- Cushions a patient's upper back against a stiff back plate in a gait trainer's vest.
- The plate is flat and 324 mm wide, with upper corners of 30 mm radius. Heights are measured down from its top edge.
- Screw heads stand up to 3.3 mm proud of the plate, between 40 and 85 mm down.
- Two windows in the plate, each 96 mm wide, run from 98 to 260 mm down.
- A chest belt crosses the plate; its upper edge lies 275 mm down, and the pad must stay clear of it.
- A patient leaning back presses with up to 1,000 N.
- 100 a year.

One flat piece of foam is enough, because the plate is flat and the foam itself shapes to the back. It is cut from 20 mm sheet, which needs only a simple blade and no mould.

The pad takes the plate's full width of 324 mm and its 30 mm corner radius, so no metal edge is left bare beside the shoulders. It is 270 mm high and ends 5 mm above the belt, which can then be tightened without rucking the foam. The plate's windows leave about a third of that area without backing, and the foam bears little there. Over the other 560 cm², 1,000 N comes to about 18 kPa.

The thickness has to bury the screw heads. They take up 3.3 mm, which leaves almost 17 mm of foam over them until the patient leans back. Common seat foam gives by 40% at 3 to 6 kPa and would be squeezed nearly flat, so the sheet must be a firm grade that takes at least 18 kPa to give by 40%. The pad then stays 12 mm thick under the full load, with almost 9 mm over the heads. I leave the pad whole across the plate's windows: there it can give a little further, and it hides their edges. All four corners have the same radius, so it can't be glued on upside down.

The model, in build123d:

```python
"""Back pad."""

from build123d import *

BACK_W = 324
BACK_Z1 = 1425
BELT_Z = 1098
BELT_H = 104


def outline(corners, plane=Plane.XY):
    """A polygon through (u, v) or (u, v, corner radius)."""
    with BuildSketch() as sketch:
        points = [c[:2] for c in corners]
        turning = sum(a[0] * b[1] - a[1] * b[0] for a, b in zip(points, points[1:] + points[:1]))
        Polygon(*(points if turning > 0 else points[::-1]), align=None)
        for u, v, radius in (c for c in corners if len(c) == 3):
            fillet(sketch.vertices().sort_by_distance((u, v, 0))[0], radius)
    return plane * sketch.sketch


def rounded(us, vs, radius, plane=Plane.XY):
    return outline([(us[0], vs[0], radius), (us[1], vs[0], radius), (us[1], vs[1], radius), (us[0], vs[1], radius)], plane)


with BuildPart() as piece:
    extrude(rounded((-BACK_W / 2, BACK_W / 2), (BELT_Z + BELT_H / 2 + 5 - BACK_Z1, 0), 30), 20)

result = piece.part
```
